Grease for a guide runner arrives from above, off to one side, and has to enter the middle of the runner's end; this part joins the two, once at each end of a carriage, so 3,000 are needed a year. With the runner's end face as y 0 and the carriage's underside as z 0, the runner's inlet is a 3 mm hole at x 0, z −3.2, and the carriage's outlet is a 2.5 mm hole at y −3.5, at x 10 on one end and x −10 on the other. The carriage offers M3 threads at x ±13.2, y −7.4 and a seat 32.1 mm wide between two lips, and a rail passes 6.5 mm below it. A tunnel 14 mm wide parts the seat along its middle, and in it a 12 mm ball screw turns, 0.5 mm above the carriage's underside.

Both ends should take the same piece, so it has an inlet at x 10 and another at −10. The carriage's flat seat and an O-ring shut whichever is spare.

It is a plain block of 6061-T6, 31.4 × 10 × 6 mm, sawn from bright flat bar and drilled. That leaves 0.5 mm over the rail. A 2.5 mm cross hole links both inlets with the outlet towards the runner, and a set screw plugs its open end.

Each of the three mouths has a gland 5 mm across and 0.75 mm deep for an O-ring with 1 mm cord. Screwing the block up squeezes the upper two, and pushing the runner home squeezes the third.

The room is tight: between the plug's thread and the nearby screw hole only 0.7 mm of metal is left. The gland towards the runner leaves even less, 0.5 mm above and below it, since it takes 5 mm of the block's 6 mm height. Those are the places to watch when drilling.

CAD program (FreeCAD, mm):

```python
"""Grease block. Leads the grease under the ball screw into a runner's end, which lies at y = 0; its top lies at z = 0.
It has an inlet on each side, so that it fits both ends of the carriage, whose seat shuts the spare one."""

import math

import FreeCAD as App
import Part
from FreeCAD import Vector

CLEARANCE = {3: 3.4, 4: 4.5}
DRILL_POINT = 118
RUNNER_BODY_L = 27
RUNNER_END_L = 8
RUNNER_Y = 80.5
RUNNER_L = RUNNER_BODY_L + 2 * RUNNER_END_L
CROSS_PAST = 0.8
GREASE_D = 2.5
FEED_X = 10
FEED_Y = 55.5
SEAL_BORE = 3
SMALL_CORD = 1
SMALL_FITTED = 0.75
SMALL_SEAL_D = SEAL_BORE + 2 * SMALL_CORD
BLOCK_W, BLOCK_L, BLOCK_H, BLOCK_Y = 31.4, 10, 6, RUNNER_Y - RUNNER_L / 2  # the grease block, against a runner's end
BLOCK_SCREWS = [(x, -7.4) for x in (-13.2, 13.2)]
BLOCK_PLUG_THREAD = 4


def turned(*corners):
    """The solid that corners (radius, z) sweep about the z axis."""
    points = [Vector(r, 0, z) for r, z in corners]
    face = Part.Face(Part.makePolygon(points + points[:1]))
    return face.revolve(Vector(0, 0, 0), Vector(0, 0, 1), 360)


def point_of(d):
    return d / 2 / math.tan(math.radians(DRILL_POINT / 2))


def drilled(d, depth):
    """A blind hole below z = 0 that ends in the drill's point."""
    return turned((0, 0), (d / 2, 0), (d / 2, -depth), (0, -depth - point_of(d)))


def flat_hole(d, depth):
    """A blind hole below z = 0 with a flat floor."""
    return Part.makeCylinder(d / 2, depth, Vector(0, 0, -depth))


way, middle = FEED_Y - BLOCK_Y, -BLOCK_H / 2
inlet, outlet, cross_hole = drilled(GREASE_D, -middle), drilled(GREASE_D, -way), drilled(GREASE_D, BLOCK_W / 2 + FEED_X + CROSS_PAST)
seal_seat = flat_hole(SMALL_SEAL_D, SMALL_FITTED)
plug_hole = flat_hole(3, BLOCK_PLUG_THREAD)

# the holes' z axes point out of the block
upright = App.Rotation()
facing_far = App.Rotation(Vector(-1, 0, 0), Vector(0, 0, 1), Vector(0, 1, 0), "ZXY")
facing_side = App.Rotation(Vector(0, 1, 0), Vector(0, 0, 1), Vector(1, 0, 0), "ZXY")

part = Part.makeBox(BLOCK_W, BLOCK_L, BLOCK_H, Vector(-BLOCK_W / 2, -BLOCK_L, -BLOCK_H))
for x, y in BLOCK_SCREWS:
    part = part.cut(Part.makeCylinder(CLEARANCE[3] / 2, BLOCK_H + 2, Vector(x, y, -BLOCK_H - 1)))

for hole, position, rotation in [
    (seal_seat, Vector(-FEED_X, way, 0), upright),
    (seal_seat, Vector(FEED_X, way, 0), upright),
    (inlet, Vector(-FEED_X, way, 0), upright),
    (inlet, Vector(FEED_X, way, 0), upright),
    (seal_seat, Vector(0, 0, middle), facing_far),
    (outlet, Vector(0, 0, middle), facing_far),
    (plug_hole, Vector(BLOCK_W / 2, way, middle), facing_side),
    (cross_hole, Vector(BLOCK_W / 2, way, middle), facing_side),
]:
    part = part.cut(hole.transformed(App.Placement(position, rotation).toMatrix()))

result = part
Part.show(result)
```
